- Keeps a plug-in wing panel of a drone from twisting about its spar, and lets a sprung plunger lock the panel in place.
- Datum: the panel's end face; outward positive.
- Outward: a socket begins at 0.5 mm. Its bore is 10 mm high, 11 mm wide and 32 mm deep.
- The plunger, 5 mm across, comes from one side at 21.5 mm. At full reach its tip is 3.1 mm from the pin's axis. It must give way by itself as the panel slides on.
- Inward: a 6 mm plywood rib with a 22.2 mm hole, then a carbon tube of 14 mm bore. The pin is glued to both.
- 1,350 N across the pin at 3.8 g.
- Hundreds of riggings, in rain and dirt.
- Yearly need: 160.

A plunger scraping along the pin at every rigging, in the wet, calls for a metal that is harder than aluminium and needs no coating. Stainless 303 is both and turns easily.

The working end is 9.96 mm across and 32 mm long. If the socket bears on it over the first 10 mm, the bending at the collar is 1,350 × 5.5 = 7.4 N m, or 77 MPa.

The nose tapers over its last 5 mm to a 5 mm end. That is 2.5 mm from the axis, inside the plunger's 3.1 mm, so the cone pushes the plunger aside without anyone pulling the knob. The groove is centred at 21.5 mm. It is 6 mm across at the bottom and 5.4 mm wide, so the 5 mm plunger drops in with 0.2 mm on each side.

Behind the end face a 22 mm collar, 6 mm thick, fills the rib's hole. A 13.9 mm shank goes 20 mm into the tube and carries the load there.

CAD program (CadQuery, mm):

```python
"""Wing pin. Its conical nose pushes the plunger aside, which then drops into the groove. Its collar sits in the root rib and its shank in the rear tube."""

import cadquery as cq

BOND = 0.1  # glue line
SEAM = 0.5  # gap round lids and panels
PLY = 6
REAR_TUBE = (16, 14)
SOCKET, WING_PIN, LOCK_FROM = (22, 36), (10, 32), 21
GROOVE = (6, 5.4)


def turned(*profile):
    """A solid of revolution about z from its profile (diameter, z)."""
    return (
        cq.Workplane("XZ")
        .polyline([(d / 2, z) for d, z in profile])
        .close()
        .revolve(360, (0, 0, 0), (0, 1, 0))
    )


(d, long), shank = WING_PIN, REAR_TUBE[1] - BOND
d, (near, far) = d - 0.04, (LOCK_FROM + SEAM + way * GROOVE[1] / 2 for way in (-1, 1))

result = turned(
    (0, -PLY - 20),
    (shank - 1, -PLY - 20),
    (shank, -PLY - 19.5),
    (shank, -PLY),
    (SOCKET[0], -PLY),
    (SOCKET[0], 0),
    (d, 0),
    (d, near),
    (GROOVE[0], near),
    (GROOVE[0], far),
    (d, far),
    (d, long - 5),
    (d - 5, long),
    (0, long),
)
```
